Each drone of 1.8 kg is balanced before delivery by adding or removing equal weights in its nose.

The datum is the midpoint between two screws; x points forward.

- One weight should move the aircraft's centre of gravity by about 1 mm. That centre lies 245 mm behind the datum.
- The screws are 2.2 mm thick, at y ±14 mm, and stand upright on two posts.
- A round tube, 7.3 mm across, rises through the space at x +3 mm, y 0.
- A camera on soft mounts ends at x -8.5 mm and moves by 1 mm.
- The nose narrows: 56 mm is free across at x +1, and 36 mm at x +11.
- Four are usual. Nine must fit in a height of 14 mm.
- A compass sits 155 mm behind and must not be disturbed.
- Normal use is 8,000 a year.

A 1 mm shift needs 1,800 x 1/245 = 7.3 g. Nine weights in 14 mm allow 1.5 mm each, so the material must be dense, and the compass rules out plain steel. Stainless steel 304 meets both needs, stands damp without a coating, and is cut from sheet by laser.

The plate is 50 mm wide and 17 mm long, and tapers to 24 mm at the front to follow the nose. Its area of about 657 mm² gives 657 x 1.5 x 0.008 = 7.9 g, so one plate moves the balance by 1.1 mm. Nine make a stack of 13.5 mm.

The aft edge is 6 mm behind the screws, which leaves 2.5 mm to the camera at rest. An 8 mm hole clears the tube, and two 2.5 mm holes take the screws. Corners are rounded by 2 mm. Tumbling removes the burrs, so that the stack lies flat.

The part in build123d (millimetres):

```python
"""Trim weight. Stainless, so that it leaves the compass alone

The midpoint between its two screws is at x = 478, y = 0; x points forward.
"""

from build123d import *

CLEAR_D = 2.5
TUBE_D = 7
NOSE_BOSSES = ((481, 0, -17), (453.5, 30, -10), (453.5, -30, -10))  # x, y, z; only the first one's x and y are used here, the place of the round tube
TRIM_X = (472, 479, 489)
TRIM_HALF = 25
TRIM_TIP = 12
TRIM_T = 1.5
TRIM_SCREW = (478, 14)
CUT = Mode.SUBTRACT


def both_sides(x, y):
    return [(x, y), (x, -y)]


def trim_weight_outline():
    aft, shoulder, tip = TRIM_X
    with BuildSketch() as weight:
        port = [(aft, TRIM_HALF), (shoulder, TRIM_HALF), (tip, TRIM_TIP)]
        Polygon(*[(x, -y) for x, y in port], *port[::-1], align=None)
        fillet(weight.vertices(), 2)
        with Locations(NOSE_BOSSES[0][:2]):
            Circle(TUBE_D / 2 + 0.5, mode=CUT)
        with Locations(*both_sides(*TRIM_SCREW)):
            Circle(CLEAR_D / 2, mode=CUT)
    return weight.sketch


with BuildPart() as weight:
    extrude(trim_weight_outline(), amount=TRIM_T)

result = weight.part
```
